This housing piece closes the last pole of a 690 V, 100 A rotary knife switch and stops the rotor at both ends of its throw. Measure from the shaft axis and that pole's centre plane, Z outward, X back, Y up.

The contacts lie in the previous housing, faces at Z 1.52, and need pressing down. That housing has 9.9 mm sockets to Z -10.3 round M5 studs at Y ±26. The rotor's journal is 30 mm across and ends at Z 16. Beyond it a tongue, 9.96 wide and 29.8 across, runs to Z 22.15; it stands upright at off and must stop 45 degrees either way, against 13 Nm. Blades sweep 35 mm radius. Arc chutes, 25 wide and 42 high, enter front and rear. An earthed steel bracket, 65 wide, lies across the end at Z 22.6 and leaves toward the back. 50,000 a year.

The stop decides this piece. I put two 90-degree lugs in the end of the bearing, front and rear, with their points 7.07 mm from the axis. Turned 45 degrees, the tongue lies flat along a flank of each. The flats meet from about 5 to 14 mm along the tongue, so 13 Nm gives 13,000 / (2 × 9.6) = 680 N a lug, about 13 MPa. A moulding carries that without a metal insert. The lugs begin at Z 16.3, which also limits the rotor's float toward this end to 0.3 mm.

BMC insulates and withstands the arc. It is compression-moulded along the shaft, and chamber and windows open to the seam, so there are no slides. Hollows 6.2 mm deep under the bracket leave a floor of 3.8 mm and a 36 mm ring round the bearing, close to the other walls. Spigots 11.5 mm long sheathe the studs across the seam, and a 3.2 mm lip holds the bracket on three sides.

CAD program (CadQuery, mm):

```python
"""Far section."""

from math import copysign, cos, radians, tan
import cadquery as cq

PITCH = 40.5
THROW = 45  # from 0 to either closed position
DRAFT = 0.6
FIT = 0.1
RUN = 0.3
PAST = 4  # by which a cut runs out beyond the piece
DEPTH, HEIGHT, FRONT_R, REAR_R = 72, 71, 4, 8
END, LIP, LIP_WALL, LIP_TO = 63.1, 3.2, 2.7, 28
ROOM_W, ROOM_H, CORE_W = 64, 59, 59
WINDOW_W, WINDOW_H, REBATE_W = 25.2, 42.8, 32.4
END_POCKET = 6.2
END_PARTING = END - END_POCKET - FIT
STUD_AT = 26
STUD_BORE, BOSS_D, SPIGOT_D, SPIGOT_L = 5.3, 14, 9.6, 11.5  # insulating tubes round the studs
BEARING_D, ROOM_R = 36, 2
FLOOR, TROUGH = 22.6, ((13.5, 29.5), (19.5, 24.5), 28.5)  # the raised floor presses on the lower contacts; the blades swing in its troughs
CONTACT_T = 3.04
SEAM = CONTACT_T / 2
DRUM_D = 30
STOP_W = 10


def both_sides(half):
    """The corners (x, y, radius) of an outline, from those of its +X half."""
    return half + [(-x, y, r) for x, y, r in reversed(half)]


def both_ends(half):
    return [(x, -y, r) for x, y, r in reversed(half)] + half


def rectangle(x0, x1, height, radius=0):
    return both_ends([(x1, height / 2, radius), (x0, height / 2, radius)])


def outline(corners, z, inset=0):
    """The wire round the corners, given counterclockwise, moved inward by the inset."""
    points = [cq.Vector(x, y, z) for x, y, _ in corners]
    normals = []
    for p, q in zip(points, points[1:] + points[:1]):
        along = (q - p).normalized()
        normals.append(cq.Vector(-along.y, along.x, 0))
    bends = []
    for i, (p, corner) in enumerate(zip(points, corners)):
        a, b = normals[i - 1], normals[i]
        miter = (a + b) * (1 / (1 + a.dot(b)))
        if corner[2] == 0:
            bends.append([p + miter * inset])
        else:
            r = copysign(corner[2], a.cross(b).z)  # negative in a reentrant corner
            centre = p + miter * r
            bends.append([centre - n * (r - inset) for n in (a, (a + b).normalized(), b)])
    edges = []
    for i, bend in enumerate(bends):
        edges.append(cq.Edge.makeLine(bends[i - 1][-1], bend[0]))
        if len(bend) == 3:
            edges.append(cq.Edge.makeThreePointArc(*bend))
    return cq.Wire.assembleEdges(edges)


def drafted(corners, z0, z1, draft=DRAFT, inset=0):
    """The outline extruded from z0 to z1, narrowing by the draft."""
    narrowing = abs(z1 - z0) * tan(radians(draft))
    wires = [outline(corners, z0, inset), outline(corners, z1, inset + narrowing)]
    return cq.Workplane(obj=cq.Solid.makeLoft(wires, True))


def drafted_disc(d, z0, z1, draft=DRAFT, at=(0, 0)):
    length = abs(z1 - z0)
    return cq.Workplane(obj=cq.Solid.makeCone(
        d / 2, d / 2 - length * tan(radians(draft)), length,
        cq.Vector(*at, z0), cq.Vector(0, 0, z1 - z0)))


STUDS = [(0, STUD_AT), (0, -STUD_AT)]

(mouth_in, mouth_out), (bottom_in, bottom_out), bottom = TROUGH
ROOM = both_sides([(mouth_in, -FLOOR, ROOM_R), (bottom_in, -bottom, ROOM_R), (bottom_out, -bottom, ROOM_R), (mouth_out, -FLOOR, ROOM_R),
                   (ROOM_W / 2, -FLOOR, 0.5), (ROOM_W / 2, ROOM_H / 2, ROOM_R)])


def coring(z0, z1):
    """The hollows beside a web, on both sides of the bearing and the stud tubes."""
    strip = BOSS_D / 2 + RUN
    return (
        drafted(ROOM, z0, z1, inset=RUN)
        .intersect(drafted(rectangle(-CORE_W / 2, CORE_W / 2, HEIGHT), z0, z1))
        .cut(drafted(rectangle(-strip, strip, HEIGHT), z0, z1, -DRAFT))
        .cut(drafted_disc(BEARING_D, z0, z1, -DRAFT))
    )


def half_chamber():
    """What a section gives to the pole beside it: half the chamber, its two windows and their rebates."""
    cheek = WINDOW_W / 2
    window = (DEPTH + PAST) / 2
    chamber = drafted(ROOM, SEAM, cheek).union(drafted(rectangle(-window, window, WINDOW_H), SEAM, cheek))
    for stud in STUDS:
        chamber = chamber.cut(drafted_disc(BOSS_D, SEAM, cheek, -DRAFT, stud))
    inner, outer = ROOM_W / 2, DEPTH - ROOM_W / 2
    rebates = [drafted(rectangle(x0, x1, WINDOW_H - 2 * RUN), cheek, REBATE_W / 2)
               for x0, x1 in ((inner, outer), (-outer, -inner))]
    return [chamber] + rebates


def bracket_seat(face):
    """What is cut from the end of the stack to leave a lip on three sides of the bracket."""
    seat = rectangle(LIP_WALL - DEPTH / 2, LIP_WALL + DEPTH / 2, HEIGHT - 2 * LIP_WALL, FRONT_R - LIP_WALL)
    opening = rectangle(LIP_TO, LIP_TO + DEPTH / 2, HEIGHT + PAST)
    return [drafted(seat, face + LIP, face), drafted(opening, face + LIP, face)]


def stop_hole(parting, face):
    """The far bearing, and behind it the hole between the two lugs."""
    hole = drafted_disc(DRUM_D + 2 * FIT, parting, face)
    tip = STOP_W / 2 / cos(radians(THROW))
    lug = [(tip, 0, 0), (tip + DRUM_D, -DRUM_D, 0), (tip + 2 * DRUM_D, 0, 0), (tip + DRUM_D, DRUM_D, 0)]
    for way in (1, -1):
        hole = hole.cut(drafted([(way * x, way * y, r) for x, y, r in lug], parting, face, -DRAFT))
    return [drafted_disc(DRUM_D + RUN, WINDOW_W / 2, parting), hole]


face = END - PITCH
parting = END_PARTING - PITCH

# The block and its bores are both drafted from the parting
shell = both_ends([(DEPTH / 2, HEIGHT / 2, REAR_R), (-DEPTH / 2, HEIGHT / 2, FRONT_R)])
section = drafted(shell, parting, SEAM).union(drafted(shell, parting, face + LIP))

for tool in half_chamber() + bracket_seat(face) + stop_hole(parting, face):
    section = section.cut(tool)
section = section.cut(coring(face, face - END_POCKET))

for stud in STUDS:
    section = section.union(drafted_disc(SPIGOT_D, SEAM, SEAM - SPIGOT_L, at=stud))
for stud in STUDS:
    for end in (SEAM - SPIGOT_L, face + LIP):
        section = section.cut(drafted_disc(STUD_BORE, parting, end, -DRAFT, stud))

result = section
```
